Drive to a robot's tool flange has to turn a right angle at 1 to 1 between equal bevel gears, inside a housing bore of only 34 mm. Measured from the point where the axes cross, the gear's 10 mm shaft ends at 13 mm and has an M4 thread in its end, a key of 3 x 3 x 10 mm centred at 26 mm, and a shoulder at 32.5 mm; the mesh must be adjustable at assembly. The gear carries 4.4 N m both ways at up to 5,100 rpm in semi-fluid grease, and three in each robot make 3,000 a year.

The 34 mm bore sets the size. Fifteen teeth of module 2 measure 30 + 2.8 = 32.8 mm over the tips; sixteen would measure 34.8 and not go in. On a 45° cone 15 teeth behave like 21, so they are not undercut.

The teeth are 6 mm wide, 28% of the 21.2 mm cone, since the inner ends of longer teeth would grow too thin to help. They are straight and can be milled on a turned blank of 16MnCr5, which is then case-hardened. The bore is ground, and an outside shop laps the pairs.

The 18 mm hub ends at 32 mm, which leaves 0.5 mm before the shoulder for a shim that sets the mesh. The front face lies at 12.5 mm, 0.5 mm beyond the shaft's end, so a washer under the end screw clamps the gear and not the shaft. The keyway, 3 mm wide and 1.4 deep, leaves 2.6 mm of hub above it.

CAD program (CadQuery, mm):

```python
"""Small mitre."""

import math
import cadquery as cq


def polar(radius, angle):
    return radius * math.cos(math.radians(angle)), radius * math.sin(math.radians(angle))


KEY = (3, 1.4)  # DIN 6885: width, depth in the hub
MITRE_BACKLASH, MITRE_MODULE = 0.1, 2
MITRE_ROOT = (0.82, 0.55)  # half width and depth of the round floor between two teeth

# A straight mitre gear about Z, with the apex of its cones at the origin.
teeth, width, bore, hub, back = 15, 6, 10, 18, 32
chamfer = 0.3
cone = MITRE_MODULE * teeth / math.sqrt(2)
inner = cone - width
# Its flat face toward the apex, just under the teeth's roots.
front = math.ceil(math.sqrt(2) * (inner + 1.25 * MITRE_MODULE * inner / cone + 0.6)) / 2
# Where a tooth's gap begins and ends, measured from the apex.
ends = (inner - 0.5, cone + 0.5)


def half_gap(module, teeth, radius, backlash):
    """Half the angle, in degrees, of the gap between two involute teeth of 20 degrees."""
    pitch, pressure = module * teeth / 2, math.radians(20)
    roll = math.acos(min(pitch * math.cos(pressure) / radius, 1))
    return math.degrees((math.pi * module / 2 + backlash) / (2 * pitch) + math.tan(roll) - roll - math.tan(pressure) + pressure)


def on_cone(distance, height):
    """Radius and z of a point above a mitre's pitch cone."""
    return (distance + height) / math.sqrt(2), (distance - height) / math.sqrt(2)


def mitre_flank(distance):
    """A gap's flank on the back cone at that distance from the apex: (half width, height) at foot, middle and tip."""
    module, virtual_teeth = MITRE_MODULE * distance / cone, teeth * math.sqrt(2)
    pitch = module * virtual_teeth / 2
    spots = [polar(pitch + h, half_gap(module, virtual_teeth, pitch + h, MITRE_BACKLASH))
             for h in (MITRE_ROOT[1] - 1.25 * module, 0.1 * module, module + 0.4)]
    return [(max(across, MITRE_ROOT[0]), up - pitch) for up, across in spots]


def gap_outline(distance):
    """The closed outline of a gap on the back cone at that distance from the apex."""
    foot, middle, tip = mitre_flank(distance)
    along = distance / math.sqrt(2)
    return (
        cq.Workplane(cq.Plane(origin=(along, 0, along), xDir=(0, -1, 0), normal=(1, 0, 1)))
        .moveTo(*foot)
        .threePointArc(middle, tip)
        .lineTo(-tip[0], tip[1])
        .threePointArc((-middle[0], middle[1]), (-foot[0], foot[1]))
        .threePointArc((0, foot[1] - MITRE_ROOT[1]), foot)
        .close()
        .val()
    )


gap = cq.Workplane(obj=cq.Solid.makeLoft([gap_outline(distance) for distance in ends], True))

heel = on_cone(cone, -1.25 * MITRE_MODULE - 2)
mitre = (
    cq.Workplane("XZ")
    .polyline([
        (bore / 2, front + chamfer),
        (bore / 2 + chamfer, front),
        (math.sqrt(2) * inner - front, front),
        on_cone(inner, MITRE_MODULE * inner / cone),
        on_cone(cone, MITRE_MODULE),
        heel,
        (hub / 2, heel[1]),
        (hub / 2, back - chamfer),
        (hub / 2 - chamfer, back),
        (bore / 2 + chamfer, back),
        (bore / 2, back - chamfer),
    ])
    .close()
    .revolve(360, (0, 0, 0), (0, 1, 0))
)

for i in range(teeth):
    mitre = mitre.cut(gap.rotate((0, 0, 0), (0, 0, 1), (i + 0.5) * 360 / teeth))

keyway = cq.Workplane("XY").box(bore / 2 + KEY[1], KEY[0], back, centered=(False, True, False))

result = mitre.cut(keyway)
```
